- Low horizontal arm of a body scanning scale, between the turning base and the elbow that carries the mast.
- Its neighbours' shoulders are 262 mm apart, and both show a 78 × 50 mm oval, wide side level, that the arm should continue flush.
- From each shoulder a 73.5 × 45.5 mm oval spigot enters, set 0.2 mm below the shoulder's middle so that it lies near the lower wall: 35 mm long at the base, 30 mm at the elbow. Each has four M4 threads in its underside, square to the surface to either side of the middle, where their axes lean 13° from the vertical, their mouths countersunk to 5.4 mm for the tips of flush screw heads, in two rows, 12 and 27 mm from the base's shoulder, and 9 and 22 mm from the elbow's.
- Two M12 × 0.75 push buttons sit on top, 50 and 74 mm from the base's shoulder.
- Two coiled cables lie inside.
- Loads: 61 N m of twist from a push on the raised mast; 40 N m of bending if someone pulls the mast while the elbow's support is over a hollow.
- Visible, wiped daily, 19 mm above the floor.
- Yearly need: 400.

One oval section from end to end, hollow for cables, is an extrusion's shape. It is sawn to 262 mm, drilled in a jig and painted.

A 2 mm wall leaves a 74 × 46 bore, 0.5 mm larger than the spigots, which is room for the extrusion's tolerance. The screws pull each spigot against the lower wall, so that play doesn't show as wobble. Strength doesn't decide the wall: 61 N m of twist gives about 5 MPa, and 40 N m of bending about 9 MPa through the screw holes.

The eight M4 holes are countersunk and face the floor, out of sight. The buttons screw straight into fine threads cut in the upper wall. With a 0.75 mm pitch, 2 mm of wall holds between two and three turns, enough for a button that is only pressed.

The part in CadQuery (millimetres):

```python
"""Link tube, drawn upright: z = 0 is the end at the base's shoulder, the back (+y) is the underside and the front (-y) the top."""

from math import asin, cos, radians, sin
import cadquery as cq

OVAL_W, OVAL_END_R = 78, 20
OVAL_D = 50  # depth of the section
OVAL_END_X = OVAL_W / 2 - OVAL_END_R
OVAL_SIDE_R = (OVAL_END_X**2 + (OVAL_D / 2) ** 2 - OVAL_END_R**2) / (OVAL_D - 2 * OVAL_END_R)
TUBE_WALL = 2
MAST_Y = 550
BEND_R = 95
ELBOW_STRAIGHT = 17
LINK_FROM, LINK_TO = 176, MAST_Y - BEND_R - ELBOW_STRAIGHT
POWER_BUTTON_Y, STOP_BUTTON_Y, BUTTON_THREAD = 226, 250, (12, 0.75)
CLEARANCE = {4: 4.5}
SUNK_HEAD = 2.24  # head of an ISO 10642 screw, in diameters


def oval(length, inset=0):
    """A bar with the four-arc section of the arm, drawn in by inset all round."""
    lean = asin(OVAL_END_X / (OVAL_SIDE_R - OVAL_END_R))
    x, y = OVAL_END_X + (OVAL_END_R - inset) * sin(lean), (OVAL_END_R - inset) * cos(lean)
    a, b = OVAL_W / 2 - inset, OVAL_D / 2 - inset
    return (
        cq.Workplane("XY")
        .moveTo(x, y)
        .threePointArc((0, b), (-x, y))
        .threePointArc((-a, 0), (-x, -y))
        .threePointArc((0, -b), (x, -y))
        .threePointArc((a, 0), (x, y))
        .close()
        .extrude(length)
    )


def on_back(angle):
    """A plane on the back of the oval whose normal leans by angle toward +x; its x runs up the tube."""
    nx, ny = sin(radians(angle)), cos(radians(angle))
    origin = (OVAL_SIDE_R * nx, OVAL_D / 2 - OVAL_SIDE_R + OVAL_SIDE_R * ny, 0)
    return cq.Workplane(cq.Plane(origin=origin, xDir=(0, 0, 1), normal=(nx, ny, 0)))


TUBE_SCREW_ANGLES, ROOT_TUBE_SCREW_Z = (-13, 13), (12, 27)
ELBOW_SCREW_Z = (9, 22)  # from the elbow's shoulder
LINK_L = LINK_TO - LINK_FROM

tube = oval(LINK_L).cut(oval(LINK_L, TUBE_WALL))

# root and elbow
screw_z = (*ROOT_TUBE_SCREW_Z, *[LINK_L - z for z in ELBOW_SCREW_Z])
for angle in TUBE_SCREW_ANGLES:
    tube = (
        tube.copyWorkplane(on_back(angle))
        .pushPoints([(z, 0) for z in screw_z])
        .cskHole(CLEARANCE[4], round(SUNK_HEAD * 4, 2), 90, depth=TUBE_WALL + 0.5)
    )

# buttons
tube = (
    tube.copyWorkplane(cq.Workplane("XZ", origin=(0, -OVAL_D / 2, 0)))
    .pushPoints([(0, y - LINK_FROM) for y in (POWER_BUTTON_Y, STOP_BUTTON_Y)])
    .hole(BUTTON_THREAD[0], TUBE_WALL + 0.5)
)

result = tube
```
